One clear cover is wanted for the display of a battery-powered controller, to keep crumbs and fingers off the glass. The opening in the case is 32 mm long; its long sides bow outward, from 9.4 mm apart at the ends to 11 mm in the middle, and the case is 1.4 mm thick there. The display, 13 x 36 mm, lies centred under the opening with its face 1.2 mm below the case's inner surface. Around the opening's centre the inner surface is free for 10 mm to each side and 20 mm to each end. The cover goes in from inside, before the display, and must withstand a finger's push from outside.

The display sits close under the case, so it can keep the lens in place and I need neither glue nor clips. The lens is a plug with a flange. The plug follows the opening's bowed outline with 0.1 mm of clearance a side and is 1.4 mm high, so its face is flush with the case.

The flange reaches 1.1 mm beyond the opening all round, which stops the lens from falling out. It is 1.1 mm thick and leaves 0.1 mm above the glass, so the lens is trapped without being clamped. A finger's push goes through the flange onto the display's face. I print it in clear resin with the face up, which keeps support marks off the outer face. They land on the flat underside, which one looks through as well, so I sand that smooth and polish both faces.

The model, in FreeCAD:

```python
"""Display lens."""

import FreeCAD as App
import Part
from FreeCAD import Vector

GAP = 0.1  # clearance a side between the plug and the opening
TOP_WALL = 1.4
DISPLAY_W = 11
DISPLAY_L = 32
LENS_FLANGE = 1.1  # lies between the case and the display


def display_window(grow=0):
    w, l = DISPLAY_W / 2 + grow, DISPLAY_L / 2 + grow
    x = w - 0.8
    window = Part.Wire([
        Part.LineSegment(Vector(-x, -l, 0), Vector(x, -l, 0)).toShape(),
        Part.Arc(Vector(x, -l, 0), Vector(w, 0, 0), Vector(x, l, 0)).toShape(),
        Part.LineSegment(Vector(x, l, 0), Vector(-x, l, 0)).toShape(),
        Part.Arc(Vector(-x, l, 0), Vector(-w, 0, 0), Vector(-x, -l, 0)).toShape(),
    ])
    return Part.Face(window)


plug = display_window(-GAP).extrude(Vector(0, 0, TOP_WALL))
flange = display_window(LENS_FLANGE).extrude(Vector(0, 0, -LENS_FLANGE))

result = plug.fuse(flange).removeSplitter()
Part.show(result)
```
